Grippers bolt to the end of a 3 kg robot arm. This part adapts the last gear's output to the standard tool face. Heights are from the gear's output face.

- Gear output: 43 mm across; eight M3 threads, 4.5 mm deep, on a 35 mm circle; a centre recess 13 mm across and 2 mm deep; a radial slot for a 3 mm dowel, midway between two threads.
- Tool side: ISO 9409-1-25-4-M4, that is four M4 on a 25 mm circle, a 16 H7 recess, a 31.5 mm boss and a 4 H7 dowel hole on the same circle.
- A 4.5 mm cable leaves through the middle, in a rubber bush made for an 8 mm hole and 6 mm long.
- The tool face may stand 10 mm high at most, and no fixing may rise above it.
- Loads: 28 N m bending, 19 N m twist.
- Quantity: 50 a year.

Two screw circles, 35 mm and 25 mm, have to share one small disc. If the gear's screws stood in line with the M4 threads, their 6 mm counterbores would just touch them. Turned by 22.5°, they leave 2.6 mm of metal between.

I turn the flange from 6061-T6 bar, drill it and anodise it black. It is 44 mm across and 9 mm high, of which the top 2 mm are the boss. The M3 counterbores go 5.2 mm down from the tool face, so the heads lie 0.2 mm under the step round the boss. At 3.2 mm the heads would stand 1.8 mm over that step, and a tool that centres round the 31.5 mm boss couldn't seat. The counterbores leave 3.8 mm of metal under the heads, so M3×8 screws reach 4.2 mm into the gear.

A 12.96 mm spigot centres the flange in the gear, and a pressed dowel only clocks it. Twist loads each M3 with 19 / (0.0175 × 8) = 136 N.

The M4 threads go right through, for the most thread in 9 mm. A tool's screws must therefore enter no more than 8.5 mm, or they will press on the gear. The 8 mm bore holds the cable's bush.

The part in OpenSCAD (millimetres):

```openscad
// Tool flange.

$fn = 96;

HAND = 165;
LEAD_IN = 0.5;  // chamfer on bores and spigots
FIT = 0.04;  // clearance of a spigot in its bore
DOWEL_GRIP = 0.02;
eps = 0.01;

// The gear's output
gear_out = 19;
gear_hole = 11;
out_pcd = 35;
out_holes = 8;
out_dowel = 3;
out_dowel_long = 8;
screw_clear = 3.4;
CENTRE_RECESS = 2;  // a short unit's output enters its hub so far, and its own recess is as deep

// Narrow cable tube
tube_d = 9;
tube_wall = 0.5;

seat = 137;

// ISO 9409-1-25-4-M4 on a short boss
tool_d = 44;
face = 31.5;
rise = 2;
pcd = 25;
tool_screw = 4;
recess = 16;
recess_deep = 4;
dowel = 4;
dowel_deep = 5;
head = 6;
sunk = 5.2;
clocked = 22.5;
high = HAND - seat - gear_out;

floor_z = high - recess_deep;
spigot = (gear_hole + 2 - FIT) / 2;
low = 0.3 - CENTRE_RECESS;
bore = tube_d / 2 - tube_wall;

function toward(p, q, size) = p + (q - p) * size / norm(q - p);
function flat(p) = [p[0], p[1]];

// A turned outline (r, z); a third number breaks that corner.
function chamfered(points) = let (n = len(points)) [
    for (k = [0 : n - 1])
        let (p = points[k])
        if (len(p) == 2) p
        else each [for (step = [n - 1, 1])
            toward(flat(p), flat(points[(k + step) % n]), p[2])]
];

module circle_of(pcd, count, first = 0) {
    for (k = [0 : count - 1])
        rotate([0, 0, first + 360 * k / count])
            translate([pcd / 2, 0, 0])
                children();
}

// A hole down from the tool's face.
module drill(d, depth) {
    translate([0, 0, high - depth])
        cylinder(d = d, h = depth + eps);
}

module tool_flange_outline() {
    polygon(chamfered([
        [bore, low, 0.3],
        [spigot, low, 0.3],
        [spigot, 0],
        [tool_d / 2, 0, 0.3],
        [tool_d / 2, high - rise, LEAD_IN],
        [face / 2, high - rise],
        [face / 2, high, 0.3],
        [recess / 2, high, LEAD_IN],
        [recess / 2, floor_z],
        [bore, floor_z, LEAD_IN]
    ]));
}

// The heads of its own screws lie just under the step round the boss, so that a tool can centre on the boss.
module tool_flange_holes() {
    circle_of(out_pcd, out_holes, clocked) {
        drill(head, sunk);
        drill(screw_clear, high + eps);
    }
    // output dowel, between two screws
    rotate([0, 0, clocked - 180 / out_holes])
        translate([out_pcd / 2, 0, -eps])
            cylinder(d = out_dowel - DOWEL_GRIP, h = out_dowel_long / 2 + eps);
    circle_of(pcd, 4, 45)
        drill(tool_screw, high + eps);
    circle_of(pcd, 1, 90)
        drill(dowel, dowel_deep);
}

module tool_flange() {
    difference() {
        rotate_extrude()
            tool_flange_outline();
        tool_flange_holes();
    }
}

tool_flange();
```
